- Lifts one corner of a load-carrying quadcopter; turns anticlockwise seen from above.
- Size class: 8 inch, 203 mm across. The nearest neighbour's axis is 238 mm away.
- Datum: the motor's flat seat, 13 mm in diameter.
- A 5 mm shaft rises 17 mm from the seat, with an M5 thread from 6 mm up. A flanged lock nut, 11.8 mm across and 7 mm high, clamps the hub with 1.4 kN. Nothing else drives it.
- Duty: 1.65 kgf at 13,900 rpm for minutes, 3.0 kgf at 18,700 rpm and 0.43 N m for seconds.
- Quantity: 4,000 a year.

Twisted blades at 4,000 a year justify a mould. Glass-filled nylon takes the load: a blade of about 3.4 g, centred 44 mm out, pulls with about 570 N at full speed.

Three blades share the thrust. They are widest, about 20 mm, near 45 mm radius and taper to under 5 mm at the tip. Thickness falls from 3.4 mm near the hub to 1 mm. Blade angle drops from 25 to 10 degrees, so the outer half advances about 114 mm per turn all along. The trailing edge is 0.7 mm thick, which a mould can fill, and the roots are blended by 0.5 mm.

The hub is 14 mm across and 8 mm high, so the nut sits wholly on thread. Friction drives it: 1,400 N x 0.2 x 4.7 mm is 1.3 N m, three times the torque. Three pockets from below, centred between the blades, leave walls near 1.5 mm that cool evenly.

The part in CadQuery (millimetres):

```python
"""Propeller CCW."""

import math
import cadquery as cq

BLADES, HUB_D, HUB_H, HUB_BORE, DRAFT = 3, 14, 8, 5.1, 1
HUB_POCKET_R, HUB_POCKET_W, HUB_POCKET_ARC, HUB_POCKET_H = 4.8, 1.5, 70, 6  # cored from below
BLADE = [(4.5, 9, 20, 0, 4, 3.8), (11, 12.8, 22, 0.5, 4.4, 3.4), (20, 16.2, 25, 0.6, 4.7, 3), (32, 19.8, 25, 0.3, 4.8, 2.6), (45, 20.3, 21.5, 1, 5.1, 2.3),
         (60, 17.8, 17, 2.2, 5.3, 1.9), (75, 14.5, 13.6, 2.9, 5.1, 1.6), (88, 10.8, 11.6, 2.6, 4.9, 1.3), (96, 8, 10.7, 1.8, 4.5, 1.1), (101.5, 4.6, 10.1, 0.4, 4.3, 1)]
CAMBER, TRAILING_EDGE, ROOT_BLEND = 0.04, 0.7, 0.5


def blade_point(station, hand, share, lift=0):
    """A point over the blade's mean line; share runs from 0 at the leading edge to 1 at the trailing edge."""
    radius, wide, angle, sweep, high, _ = station
    ahead = wide * (0.5 - share)
    return cq.Vector(radius, hand * (sweep + ahead), high + ahead * math.tan(math.radians(angle)) + 4 * CAMBER * wide * share * (1 - share) + lift)


def blade_section(station, hand):
    """A cambered four-digit aerofoil with a blunt trailing edge."""
    thick, points = station[-1], []
    for k in range(-6, 7):
        share = (k / 6) ** 2
        form = 5 * (0.2969 * share**0.5 - 0.126 * share - 0.3516 * share**2 + 0.2843 * share**3 - 0.1036 * share**4)
        points.append(blade_point(station, hand, share, math.copysign((thick - 0.3 * TRAILING_EDGE) * form + TRAILING_EDGE / 2 * share, k)))
    return cq.Wire.assembleEdges([cq.Edge.makeSpline(points, parameters=list(range(13))), cq.Edge.makeLine(points[-1], points[0])])


hand = 1

blade = cq.Solid.makeLoft([blade_section(station, hand) for station in BLADE])
hub = cq.Solid.makeCone(HUB_D / 2, HUB_D / 2 - HUB_H * math.tan(math.radians(DRAFT / 2)), HUB_H)
propeller = cq.Workplane(obj=hub).rotate((0, 0, 0), (0, 0, 1), 180 / BLADES)
for k in range(BLADES):
    propeller = propeller.union(cq.Workplane(obj=blade.rotate((0, 0, 0), (0, 0, 1), k * 360 / BLADES)))

roots = propeller.faces("%CONE").edges("%BSPLINE")
propeller = roots.sort(lambda e: e.Length())[-BLADES:].fillet(ROOT_BLEND)

inner, outer = HUB_POCKET_R - HUB_POCKET_W / 2, HUB_POCKET_R + HUB_POCKET_W / 2
c, s = math.cos(math.radians(HUB_POCKET_ARC / 2)), math.sin(math.radians(HUB_POCKET_ARC / 2))
tip_x, tip_y = HUB_POCKET_R * c - HUB_POCKET_W / 2 * s, HUB_POCKET_R * s + HUB_POCKET_W / 2 * c
pocket = (
    cq.Workplane("XY")
    .moveTo(outer * c, -outer * s)
    .threePointArc((outer, 0), (outer * c, outer * s))
    .threePointArc((tip_x, tip_y), (inner * c, inner * s))
    .threePointArc((inner, 0), (inner * c, -inner * s))
    .threePointArc((tip_x, -tip_y), (outer * c, -outer * s))
    .close()
    .extrude(HUB_POCKET_H, taper=DRAFT)
)
for k in range(BLADES):  # centred between the blades; the ends run behind the roots and leave a web of 2.6 mm at the middle of each
    propeller = propeller.cut(pocket.rotate((0, 0, 0), (0, 0, 1), (180 + k * 360) / BLADES))

propeller = propeller.cut(cq.Workplane("XY").circle(HUB_BORE / 2).extrude(HUB_H))

result = propeller
```
